- Task: to hold a sealed ball bearing in the eye of a robot's levelling link, and to cover it.
- Datum: the eye's axis and its milled outer face.
- Eye: cast aluminium, about 115 mm across at that face. The bore is 80 mm, and the ring of metal round it may be tapped 13 mm deep.
- Bearing: the outer ring's face lies 7.8 mm below the datum. It may be touched only outside a diameter of 68 mm.
- Inside that, the inner ring and a pin's head of 52 mm turn against the eye. The head comes up to 2.8 mm below the datum.
- The link's load acts across the axis; along it the bearing must only be kept from wandering.
- Hosed down daily.
- Four to a robot, 1,200 a year.

One piece can be both stop and lid. A collar of 79.85 mm reaches 7.8 mm into the bore and meets the outer ring. Its inside is 68 mm, so it touches nothing that turns. The lid begins at the eye's face, 2.8 mm clear of the pin's head.

The lid is 114 mm across, just inside the eye's rim, and 6 mm thick. Four countersunk M6 screws on a circle of 97 mm fit between bore and rim, and their cones, 3.4 mm deep, leave metal below. With 16 mm screws about 10 mm engage in the aluminium. Flush heads leave nothing for dirt or a cable to catch on.

The load along the axis is small, so 6061 aluminium is strong enough and adds little to a moving link. The cap is turned, then drilled and countersunk on the mill. It is painted with the collar and the lid's underside masked, as paint on either would shift the stop.

The part in OpenSCAD (millimetres):

```openscad
// Bearing cap.

$fn = 192;

EYE_HALF = 22;
SCREW = 6;
CLEARANCE = 6.6;
COUNTERSINK = 2.24;  // ISO 10642: head across over thread
CHAMFER = 0.5;
eps = 0.5;

BEARING = [40, 80, 30.2];  // 3208: bore, outside, width
BEARING_AT = -16;  // the shoulder in each eye, from the eye's middle; the cap's own z = 0 is the eye's outer face
CAP_SPIGOT = EYE_HALF - BEARING_AT - BEARING[2];
SPIGOT_D = BEARING[1] - 0.15;
SPIGOT_BORE = 68;
CAP_D = 114;
CAP_THICKNESS = 6;
BOLT_RADIUS = 48.5;
BOLT_COUNT = 4;

// A countersunk clearance hole, down from its mouth at z = 0
module clear(depth) {
    r = CLEARANCE / 2;
    mouth_r = COUNTERSINK * SCREW / 2;
    rotate_extrude()
        polygon([
            [0, eps],
            [0, -depth - eps],
            [r, -depth - eps],
            [r, r - mouth_r],
            [mouth_r + eps, eps]
        ]);
}

module turned_piece() {
    c = CHAMFER;
    bore = SPIGOT_BORE / 2;
    spigot = SPIGOT_D / 2;
    rim = CAP_D / 2;
    rotate_extrude()
        polygon([
            [0, 0],
            [bore, 0],
            [bore, -CAP_SPIGOT + c],
            [bore + c, -CAP_SPIGOT],
            [spigot - c, -CAP_SPIGOT],
            [spigot, -CAP_SPIGOT + c],
            [spigot, 0],
            [rim - c, 0],
            [rim, c],
            [rim, CAP_THICKNESS - c],
            [rim - c, CAP_THICKNESS],
            [0, CAP_THICKNESS]
        ]);
}

difference() {
    turned_piece();
    for (k = [0 : BOLT_COUNT - 1])
        rotate([0, 0, 45 + 360 * k / BOLT_COUNT])
            translate([BOLT_RADIUS, 0, CAP_THICKNESS])
                clear(CAP_THICKNESS);
}
```
